- Passes the force of a set screw on to a spindle's fine thread, so that a bearing nut is locked and the thread stays usable.
- Datum: the crest of the spindle thread, measured outward along the hole.
- The hole is tapped M6, with a core of 5, right through the nut. It is 12.5 long in one nut and 11 in the other.
- The M6 set screw is 6 long and must not stand out of either nut.
- Spindle threads: M80 × 2 and M70 × 2, in tempered steel.
- Turns at 6,000 rpm, inside the closed head; the nuts come off at bearing service.
- Six per head, so 1,200 a year.

The pin has to give way before the thread does, and brass is much softer than tempered steel. C360 also turns cleanly, so the pin is parted off from rod and tumbled to take off the burrs.

A diameter of 4.8 passes the 5 core of the tapped hole with 0.2 of play. At 4 long, pin and screw together take 10 of the 11 available in the thinner nut, so the screw ends 1 below the surface there and 2.5 in the other. The ends are plain. Under the screw, the inner one beds onto the thread crests by itself, so the pin can go in either way round.

The part in build123d (millimetres):

```python
"""Brass pin."""

from build123d import *

PIN_D = 4.8
PIN_L = 4
BASE = (Align.CENTER, Align.CENTER, Align.MIN)

with BuildPart() as pin:
    Cylinder(PIN_D / 2, PIN_L, align=BASE)

result = pin.part
```
